The brand's styling puts a fuel drum with two raked exhaust pipes on the left side of a toy tank's turret. The drum carries no load but must survive knocks and being used as a handle. It stands on a flat wall 1.5 mm thick, which ends 11 mm behind the drum's axis; from 5 mm above the axis its edge slopes forward, and is only 2 mm behind the axis at 17 mm above it. One 2.3 mm screw comes through the wall from inside, on the drum's axis, and a 4.8 mm hole lies 14.1 mm ahead of the screw at the same height. Other parts of the turret's side stand 18.5 mm ahead of the axis, and the hull below must be cleared by staying within 20 mm under it. Plan for 100,000 a year.

One screw would hold the drum but let it turn when a child pulls on the pipes, and a knock on them could tear it loose. A second 2.3 mm screw therefore comes through the wall at the second hole. It bites in a 4.6 mm boss, which ends flush with the rim and has the same pilot hole as the boss in the middle.

Only the front half of the drum's rim has wall behind it, and the ribs are too low to reach the wall. A push on the pipes toward the turret therefore rocks the drum on the edge of its middle boss, 2.5 mm from the first screw and 22 mm from the pipes' ends. With that screw alone, 50 N there would put 50 × 22 / 2.5 = 440 N on it, or 44 MPa under its 4.4 mm head, about where ABS yields. The second screw is 16 mm from the edge on which the drum rocks, so the same push loads it with 50 × 22 / 16, or about 70 N, which is 7 MPa under its head. The two screws together stop the twist. The 4.8 mm hole would let the second screw's head through, so the designer of the turret's shell is asked for a 2.5 mm hole in the same place instead.

The drum is 35 mm across and 18 mm deep, which clears both the hull and the turret's side. It is an ABS moulding, hollow from the back with a wall of about 1.4 mm, so that its face does not sink as a solid drum's would. A 5 mm boss in the middle takes the first thread-forming screw, and three ribs tie it to the rim. Ribs of full height, 1.1 mm thick at the top, would be 1.4 mm thick at the foot and leave sink marks on the face, which is 1.5 mm thick. They are therefore 8 mm high and 0.8 mm thick at the top, which leaves 1.0 mm at the foot. The bosses could mark the face too, as they are 1.9 and 1.7 mm thick round their pilot holes there. The inside of the face therefore has a groove 0.5 mm deep and 1 mm wide round their feet, except where the ribs and the rim meet them, and the first mouldings must show whether a mark remains.

The pipes lean back by 27°. Closed tubes would need slides, so they are open toward the tank's middle, and the mould parts at their back edges. Their ends reach 44 and 41 mm from the axis. The pipes stand clear of the turret's wall, and the drum overhangs it by 6.5 mm at the rear, so their hollow sides can be seen from behind and from across the tank. The brand must be shown this before the mould is cut.

The model, in build123d:

```python
"""Drum left. z = 0 is the outer face of the turret's wall, and z points outward from it; the drum's axis is x = y = 0, the tank's front is toward -x, and y is up."""

import math
from build123d import *

WALL = 1.5
DRAFT = 1.0
WALL_FILLET, RIB_FILLET = 0.75, 0.4  # in the corners between walls, and at the roots of ribs and bosses
PILOT = 1.8
BOSS = 5.0
DRUM_D = 35
DRUM_DEPTH = 18
DRUM_LEAN = 27
SIDE = Plane.XZ  # x and z as drawn, height toward -y


def slope(angle):
    return math.tan(math.radians(angle))


def polar(radius, angle, centre=(0, 0)):
    return centre[0] + radius * math.cos(math.radians(angle)), centre[1] + radius * math.sin(math.radians(angle))


def rect(x0, x1, y0, y1, radius=0):
    return [(x0, y0, radius), (x1, y0, radius), (x1, y1, radius), (x0, y1, radius)]


def bar(a, b, width):
    side = (Vector(*b) - Vector(*a)).normalized().rotate(Axis.Z, 90) * width / 2
    return [(p.X, p.Y) for p in (Vector(*a) - side, Vector(*b) - side, Vector(*b) + side, Vector(*a) + side)]


def corners(points, inset, height):
    """Start, end, centre and sweep of each corner of an outline (x, y, radius) whose sides are moved in by inset."""
    spots, count = [Vector(p[0], p[1], height) for p in points], len(points)
    hand = math.copysign(1, sum(a.cross(b).Z for a, b in zip(spots, spots[1:] + spots[:1])))
    ways = [(b - a).normalized() for a, b in zip(spots, spots[1:] + spots[:1])]
    insets = inset if isinstance(inset, list) else [inset] * count
    found = []
    for k, spot in enumerate(spots):
        u, v, before, after = ways[k - 1], ways[k], insets[k - 1], insets[k]
        sine = u.cross(v).Z
        spot = spot + (v * before - u * after) * (hand / sine)
        sweep, radius = math.atan2(sine, u.dot(v)), points[k][2] if len(points[k]) > 2 else 0
        radius = radius and max(radius - after * math.copysign(1, sine * hand), 0.2)
        reach = radius * math.tan(abs(sweep) / 2)
        start = spot - u * reach
        found.append((start, spot + v * reach, radius and start + Vector(-u.Y, u.X) * math.copysign(radius, sine), math.degrees(sweep)))
    return found


def arc(start, end, centre, sweep):
    return Edge.make_three_point_arc(start, centre + (start - centre).rotate(Axis.Z, sweep / 2), end)


def rim(turns):
    arcs = [arc(*turn) for turn in turns if turn[2] != 0]
    return Face(Wire(arcs + [Edge.make_line(a[1], b[0]) for a, b in zip(turns, turns[1:] + turns[:1])]))


def pad(points, levels, plane=Plane.XY):
    """A drafted or bevelled extrusion: the outline at each level (height, inset). An inset may be a list, one for each side."""
    rings = [corners(points, inset, height) for height, inset in levels]
    faces = [rim(rings[0]), rim(rings[-1])]
    for low, high in zip(rings, rings[1:]):
        for k in range(len(points)):
            faces.append(Face(Wire.make_polygon([low[k - 1][1], low[k][0], high[k][0], high[k - 1][1]])))
            if low[k][2] == 0:
                continue
            if math.hypot(*list(low[k][2] - high[k][2])[:2]) < 1e-6:
                faces.append(Face.revolve(Edge.make_line(low[k][0], high[k][0]), abs(low[k][3]), Axis(low[k][2], (0, 0, math.copysign(1, low[k][3])))))
            else:
                faces.append(Face.make_surface_from_curves(arc(*low[k]), arc(*high[k])))
    return Solid(Shell(faces)).moved(plane.location)


def taper(points, start, end, plane=Plane.XY, draft=DRAFT, inset=0):
    """An extrusion that narrows from start to end; with a negative draft it widens."""
    return pad(points, [(start, inset), (end, inset + abs(end - start) * slope(draft))], plane)


def rib(points, top, root, plane=Plane.XY):
    """A rib or pillar that has its size at the top."""
    return taper(points, top, root, plane, -0.6)


def turned(profile, plane=Plane.XY, at=(0, 0)):
    """A profile (radius, height) revolved about the plane's normal."""
    face = Face(Wire.make_polygon([(r, 0, h) for r, h in profile]))
    return Solid.revolve(face, 360, Axis.Z).moved(plane.location * Pos(*at))


def cone(at, d, start, end, plane=Plane.XY, draft=DRAFT):
    """A boss, peg or cored hole of diameter d at start, which narrows toward end."""
    return turned([(0, start), (d / 2, start), (d / 2 - abs(end - start) * slope(draft), end), (0, end)], plane, at)


def boss(at, d, top, root, plane=Plane.XY):
    return cone(at, d, top, root, plane, -0.6)


def pilot(at, mouth, floor, plane=Plane.XY, d=PILOT):
    """The hole for a thread-forming screw, with its lead-in."""
    way = math.copysign(1, floor - mouth)
    r = d / 2 + 0.04
    return turned([(0, mouth), (r + 0.3, mouth), (r, mouth + 0.4 * way), (r - abs(floor - mouth) * slope(0.55), floor), (0, floor)], plane, at)


def tube(outside, wall, length):
    """A plain round tube. It is not used here: the pipes' own tube() further down replaces it."""
    with BuildPart() as part:
        with BuildSketch():
            Circle(outside / 2)
            Circle(outside / 2 - wall, mode=Mode.SUBTRACT)
        extrude(amount=length)
    return part.part


def join(*solids):
    add(list(solids))


def cut(*solids):
    add(list(solids), mode=Mode.SUBTRACT)


def common(first, *others):
    for other in others:
        first = (first & other).solid()
    return first


def inside_corners(solid):
    """The edges at which two faces meet in a notch."""
    sides = {}
    for face in solid.faces():
        for edge in face.edges():
            sides.setdefault(edge, []).append((face.normal_at(edge @ 0.5), edge % 0.5))
    pairs = {edge: found for edge, found in sides.items() if len(found) == 2}
    return ShapeList(edge for edge, ((one, along), (other, _)) in pairs.items() if one.cross(other).dot(along) < 0 and one.get_angle(other) > 55)


def within(*solids):
    return lambda point: any(solid.is_inside(point, 1e-3) for solid in solids)


def round_corners(part, where, radius=WALL_FILLET):
    """Fillets the inside corners that the part has so far; where picks them by their middle."""
    fillet([edge for edge in inside_corners(part.part) if where(edge @ 0.5)], radius)


def join_rooted(part, *solids, where=lambda middle: True):
    """Joins ribs and bosses, with a fillet wherever they meet the part or each other."""
    join(*solids)
    round_corners(part, lambda middle: within(*solids)(middle) and where(middle), RIB_FILLET)


def rounded(room, plane=Plane.XY, end=-1):
    """A pocket to be cut, with a fillet round its floor: its last face along the plane's normal, or with end 0 its first."""
    return room.fillet(WALL_FILLET, room.faces().sort_by(Axis(plane.origin, plane.z_dir))[end].edges())


def section(points):
    """A closed sketch on the plane XZ from points (radius, height), to be revolved about z."""
    return Face(Wire.make_polygon([(r, 0, h) for r, h in points]))


SECOND_SCREW, SECOND_BOSS = (-14.1, 0), 4.6  # it keeps the drum from rocking and turning on the first
right = False

r, back, axis, floor = DRUM_D / 2, 6, 10, DRUM_DEPTH - WALL  # the floor is the inside of the drum's face
lean = Plane.XY.rotated((0, 0, -DRUM_LEAN))
tubes = [(-3.8, 44), (3.8, 41)]

def tube(x, end, wall):
    w = 3.6 - wall
    profile = [(x - w - 0.1, back), (x + w + 0.1, back), (x + w, axis + w, w - 0.1), (x - w, axis + w, w - 0.1)]
    return common(taper(profile, -20, -50, SIDE, 0), taper(rect(-12, 12, 24 + 3.9 * bool(wall), end - wall), back, 16)).moved(lean.location)

def groove(at, d, start, end):
    """A groove in the floor round the foot of a boss of diameter d, from one angle to another, against sink marks."""
    inner = d / 2 + 0.2
    ring = turned([(inner, floor - 0.5), (inner + 0.2, floor + 0.5), (inner + 1, floor + 0.5), (inner + 1.2, floor - 0.5)], at=at)
    return common(ring, taper([at, polar(6, start, at), polar(6, end, at)], floor - 1, floor + 1))

with BuildPart() as part:
    revolve(section([(0, 0), (r - 0.15, 0), (r, back), (r - 0.2, DRUM_DEPTH - 2), (r - 2, DRUM_DEPTH), (0, DRUM_DEPTH)]), Axis.Z)
    join(pad(rect(-9, 9, 8, 26.5), [(back, 0), (13, 0.2), (14.5, 1.5)], lean), *[tube(x, end, 0) for x, end in tubes])
    join(common(cone((0, 0), DRUM_D + 1.2, back, 12), taper([(0, 0), polar(25, 120), polar(25, 150)], back, 12)), pad(rect(-r - 0.8, 2 - r, -2.5, 2.5), [(back, 0), (9.5, 0.1), (10.3, 0.7)]))  # pads on its front
    cut(turned([(0, 0), (r - 1.4, 0), (r - 1.7, DRUM_DEPTH - 2.6), (r - 2.8, DRUM_DEPTH - WALL), (0, DRUM_DEPTH - WALL)]), rounded(taper(rect(-7.5, 7.5, 17.8, 25.1, 1), back, 13, lean)),
        *[tube(x, end, 1.2) for x, end in tubes])
    join(boss(SECOND_SCREW, SECOND_BOSS, 0, DRUM_DEPTH - 1.4))
    join_rooted(part, boss((0, 0), BOSS, 0, DRUM_DEPTH - 1), *[rib(bar(polar(2, angle), polar(r - 1.3, angle), 0.8), floor - 8, DRUM_DEPTH - 1.1) for angle in (60, 180, 300)], where=lambda middle: middle.Z > floor - 7.5)
    cut(*[pilot(at, 0, floor) for at in ((0, 0), SECOND_SCREW)])
    cut(*[groove((0, 0), BOSS, start, start + 70) for start in (85, 205, 325)], *[groove(SECOND_SCREW, SECOND_BOSS, start, start + 60) for start in (-85, 25)])  # between the ribs
    if right:
        mirror(about=Plane.XZ, mode=Mode.REPLACE)

result = part.part
```
